Three posts carry a shelf over the base plate of a benchtop machine, with its underside 168 mm above the plate. Each post stands in a round recess 2 mm deep and is held by an M6 screw from below, which comes 12 mm out of the recess's floor; another M6 from above reaches 11 mm below the shelf. The shelf and what is on and under it weigh about 11 kg, and somebody may knock against the monitor with 100 N sideways. The posts stay in view. With 20 machines a year that makes 60 posts.

Height plus recess gives the length: 168 + 2 = 170 mm. All three must match or the shelf tilts, so the ends are faced on the lathe, from bright stainless 303 bar that needs no paint.

Sideways knocks decide the diameter, since 11 kg is nothing for a post. At 24 mm, one post taking the whole 100 N alone sees 100 x 168 / 1,357 = 12 MPa and gives 0.05 mm. The wide end face also matters: an M6 screw pulling with 8,000 N holds its 23 mm face flat up to 8,000 x 23 / 8 = 23,000 N mm, where one edge starts to lift, and the knock makes 17,000.

Both ends have M6 threads 15 mm deep, more than either screw needs, so the post fits either way up. Small chamfers of 0.5 mm lead it into the recess.

CAD program (FreeCAD, mm):

```python
"""Shelf post."""

import FreeCAD as App
import Part
from FreeCAD import Vector

PITCH = {2.5: 0.45, 3: 0.5, 4: 0.7, 5: 0.8, 6: 1, 8: 1.25, 10: 1.5}
CORE = {2.5: 2.05, 3: 2.5, 4: 3.3, 5: 4.2, 6: 5, 8: 6.8, 10: 8.5}  # tap drills
POST_L = 170
POST = [(23, 0), (24, 0.5), (24, POST_L - 0.5), (23, POST_L)]


def drill(shape, places, d, depth):
    """places: pairs of a point on the face and the direction into the part."""
    return shape.cut([Part.makeCylinder(d / 2, depth, point, inward) for point, inward in places])


def tap(shape, places, m, depth):
    """A blind thread, drilled three pitches deeper."""
    shape = drill(shape, places, CORE[m], depth + 3 * PITCH[m])
    return drill(shape, places, m, depth)


def turned(profile):
    """A round piece whose outside runs through (diameter, height)."""
    points = [Vector(0, 0, profile[0][1])]
    points += [Vector(d / 2, 0, z) for d, z in profile]
    points += [Vector(0, 0, profile[-1][1]), points[0]]
    face = Part.Face(Part.makePolygon(points))
    return face.revolve(Vector(0, 0, 0), Vector(0, 0, 1), 360)


part = turned(POST)
ends = [(Vector(0, 0, 0), Vector(0, 0, 1)), (Vector(0, 0, POST_L), Vector(0, 0, -1))]
part = tap(part, ends, 6, 15)

result = part.removeSplitter()
Part.show(result)
```
